We need an upright for the bow deck of an underwater vehicle. Two stand facing each other, and crews hang an extra instrument of up to 2 kg between them on an M8 rod.

Datum: the deck's bow edge and top face. The deck is 15 mm polyethylene with 6.6 mm holes 25 and 85 mm aft of the edge. M6 x 35 screws with 1.6 mm washers come up through them. The hole line runs 8.5 mm inboard of a foam float's flat side; that float begins 48 mm aft of the edge. Another float begins 136 mm aft of the edge. The instrument's axis lies 14 mm aft of the edge and 68 mm above the deck.

Fresh water to 200 m, and knocks on the quay. 20 a year.

The plate carries half of a 2 kg instrument, about 10 N, so knocks and water matter more than strength. HDPE does not corrode, weighs almost nothing in water and can be routed from sheet.

I make it 15 mm thick. Centred on the screw line, it leaves 1 mm to the float beside it, and an M6 thread in its lower edge keeps 4.5 mm of wall on each side. The screws stand 35 - 15 - 1.6 = 18.4 mm out of the deck, so the threads are 22 mm deep.

The length is 134 mm, which leaves 2 mm before the float behind. The height is 82 mm: the hole at 68 mm, 10 mm wide so that the M8 rod passes freely, then has 9 mm of material above it, and the same toward the bow. The two top corners are rounded to 4 mm for hands and leads. The foot stays square, so it bears on the deck over its whole length.

The part in build123d (millimetres):

```python
"""Bow plate. Two stand on the deck beside the long floats; an instrument can be hung between their holes.

It is drawn lying flat: x = 0 is the deck's bow edge and x points forward, y = 0 is the deck's top face and y points up.
"""

from build123d import *

PITCH = {2: 0.4, 3: 0.5, 4: 0.7, 5: 0.8, 6: 1, 8: 1.25, 10: 1.5, 12: 1.75, 16: 2}
UNDER = (Align.CENTER, Align.CENTER, Align.MAX)
PLATE_T = 15
BOW_PLATE, BOW_PLATE_EYE, BOW_PLATE_SCREWS = (134, 82), (10, 14), (25, 85)  # length, height; hole and its inset; screws, from the bow edge


def at(origin, way, across=None):
    """The place whose z axis points the given way."""
    return Plane(origin, x_dir=across, z_dir=way).location


def outline(corners, plane=Plane.XY):
    """A sketch through corners (u, v) or (u, v, radius)."""
    points = [c[:2] for c in corners]
    turning = sum(a[0] * b[1] - b[0] * a[1] for a, b in zip(points, points[1:] + points[:1]))
    with BuildSketch(plane) as sketch:
        Polygon(*(points if turning > 0 else points[::-1]), align=None)
        for u, v, radius in (c for c in corners if len(c) == 3):
            fillet(sketch.vertices().sort_by_distance((u, v, 0))[0], radius)
    return sketch.sketch


def holes(spots, d, depth):
    with Locations(*spots):
        Cylinder(d / 2, depth, align=UNDER, mode=Mode.SUBTRACT)


def tapped(spots, d, depth):
    """Blind tapped holes, drilled two pitches deeper than the thread."""
    holes(spots, d, depth)
    holes(spots, d - PITCH[d], depth + 2 * PITCH[d])


BOW_PLATE_HOLES, BOW_PLATE_THREAD = [at((-back, 0, PLATE_T / 2), (0, -1, 0)) for back in BOW_PLATE_SCREWS], 22

(length, height), (eye, inset) = BOW_PLATE, BOW_PLATE_EYE
with BuildPart() as plate:
    extrude(outline([(-length, 0), (0, 0), (0, height, 4), (-length, height, 4)]), PLATE_T)
    holes([Pos(-inset, height - inset, PLATE_T)], eye, PLATE_T)
    tapped(BOW_PLATE_HOLES, 6, BOW_PLATE_THREAD)

result = plate.part
```
